- One sheet of the toothed inner stator of an eight-pole servo motor with twelve coils; the stack is 45 mm long.
- All sizes are from the motor axis, with the first tooth on +x and one every 30°.
- Rotor: 52 mm diameter, running gap 0.5 mm, up to 4000 rpm (267 Hz).
- Coils come ready wound on bobbins and slide on radially from outside. Their window is 6.7 mm wide, and they sit between 28.2 and 36.1 mm from the axis.
- A separate yoke ring slips over axially afterwards. It has a notch for each tooth, 6.54 mm wide, with its floor at 37 mm.
- The stack is handled as one piece before the yoke is on.
- Peak torque 3.8 Nm, shared by all teeth.
- 1.8 million sheets a year.

Bobbins that arrive from outside need teeth that are open outward, so the teeth must be held together at the bore. Each sheet is a star: twelve straight teeth, 6.5 mm wide, on a 53 mm bore.

Bridges join the shoes. They short some flux from tooth to tooth, so they are only 0.6 mm thick, 9% of a tooth's width, and saturate early. The shoes are 11.6 mm wide and end at 28.1 mm, just under the bobbin. The tooth ends reach 37.02 mm, 0.02 mm more than the notch floors, so the yoke presses on them and leaves no air gap in the flux path.

M400-50A at 0.5 mm keeps iron loss modest at 267 Hz, and 90 sheets make the stack. Nothing in the sheet's shape locks it to the next, so plain strip would leave 90 loose stars. The strip is therefore ordered with self-bonding varnish, and the sheets are stacked in a fixture and baked under pressure into one block before the coils go on. Varnish of about 0.005 mm a face would add 0.9 mm to 90 sheets, so the stack is made up to its length of 45 mm, and may take a sheet or two fewer. At 1.8 million a year they are stamped. The bore is pierced first and pilots the strip, so the thin bridges survive blanking.

CAD program (CadQuery, mm):

```python
"""Tooth lamination."""

from math import cos, hypot, radians, sin, sqrt
import cadquery as cq

SHEET = 0.5     # strip with self-bonding varnish; the stack is baked into one block
TEETH = 12
STATOR_BORE = 53
TOOTH_W, TOOTH_TIP, TOOTH_FIT = 6.5, 37, 0.02
BRIDGE, SHOE_BACK, SHOE_W = 0.6, 28.1, 11.6


def polar(r, angle):
    return r * cos(radians(angle)), r * sin(radians(angle))


def turned(points, angle):
    c, s = polar(1, angle)
    return [(x * c - y * s, x * s + y * c) for x, y in points]


TOOTH_ANGLES = [k * 360 / TEETH for k in range(TEETH)]


def star_points():
    """The outside of a tooth lamination; a bridge joins each shoe to the next."""
    back = STATOR_BORE / 2 + BRIDGE
    half = [
        (TOOTH_TIP + TOOTH_FIT, TOOTH_W / 2),
        (SHOE_BACK, TOOTH_W / 2),
        (SHOE_BACK, SHOE_W / 2),
        (sqrt(back ** 2 - (SHOE_W / 2 + 0.3) ** 2) + 0.02, SHOE_W / 2 + 0.3),
    ]
    tooth = [(x, -y) for x, y in half[::-1]] + half
    return [p for angle in TOOTH_ANGLES for p in turned(tooth, angle)]


# the tooth tips and shoe corners are rounded; they lie further out than the tooth roots
corner_r = hypot(SHOE_BACK, SHOE_W / 2) - 0.1

result = (
    cq.Workplane("XY")
    .polyline(star_points())
    .close()
    .extrude(SHEET)
    .edges("|Z")
    .filter(lambda e: hypot(e.Center().x, e.Center().y) > corner_r)
    .fillet(0.4)
    .faces(">Z")
    .workplane(origin=(0, 0, 0))
    .hole(STATOR_BORE)
)
```
